Wheel dust must not get up into the electrical space of a driverless truck's leg. A steel deck separates the two, but it has notches for cables.

Four notches on each truck are in question. At three of them one 5 mm cable comes straight down, 37 mm from the leg's wall; the fourth, at the left rear, has no cable but must be closed too. The notch starts at the wall, reaches 60 mm out from it and is 56 mm wide, with the cable on its middle line. Close it from below, where the deck's underside is flat around the notch.

The cable already has its plug on when it is laid, and it must be replaceable without disturbing the seal. Nothing moves here and there is no pressure, only dust, some damp from floor washing, and 5 to 40 °C. We need 800 a year and will not pay for a mould.

Since nothing moves and nothing presses, a flat rubber pad glued under the deck is enough. EPDM stands damp and age, and 3 mm sheet is stiff enough to lie flat across the notch. It can be laser-cut, so no tool is needed.

The pad is 74 x 84 mm. That overlaps the notch by 14 mm on its three open sides, which gives the glue a proper land; the fourth side butts against the wall. The two outer corners are rounded to 8 mm so that they do not peel.

The hole is 5 mm, the cable's own size, 37 mm from the wall. A slit runs from the wall's edge to the hole. The pad opens there to go round a cable whose plug would never pass the hole, and a new cable goes in the same way.

The slit is a single knife cut with no width, so that its lips meet. A slit 1 mm wide would stay open beside the cable for 34.5 mm and let the dust through. A laser burns a gap too, if a narrower one, so the pad is slit with a blade after the laser has cut its outline and hole. A cut without width doesn't show in the solid; the program gives it as a line for the drawing.

The pad for the notch without a cable has neither slit nor hole, or its 5 mm hole would stand open. The program builds it with WITH_CABLE set to False. It is one pad in four, 200 of the 800 a year.

The part in CadQuery (millimetres):

```python
"""Edge lead seal.

x is measured from the truck's middle, so the leg wall's face is at x = 588; y = 0 is the notch's middle line.
"""

import cadquery as cq

BAY = 580
WALL_T = 8
LEG = BAY + WALL_T  # where the room inside a leg begins
EDGE_LEAD_X = 625
CABLE_NOTCH = (60, 56)
SEAL_T = 3
WITH_CABLE = True  # False builds the blank pad, for the notch without a cable

x = EDGE_LEAD_X
d = 5

reach, half = LEG + CABLE_NOTCH[0] + 14, CABLE_NOTCH[1] / 2 + 14
p = (
    cq.Workplane("XY", origin=(LEG, 0, 0))
    .box(reach - LEG, 2 * half, SEAL_T, centered=(False, True, False))
    .edges("|Z and >X")
    .fillet(8)
)

if WITH_CABLE:
    p = p.cut(cq.Workplane("XY").center(x, 0).circle(d / 2).extrude(SEAL_T))
    slit = cq.Workplane("XY").moveTo(LEG, 0).lineTo(x, 0)  # the knife's path, for the drawing: a cut without width doesn't show in the solid

result = p
```
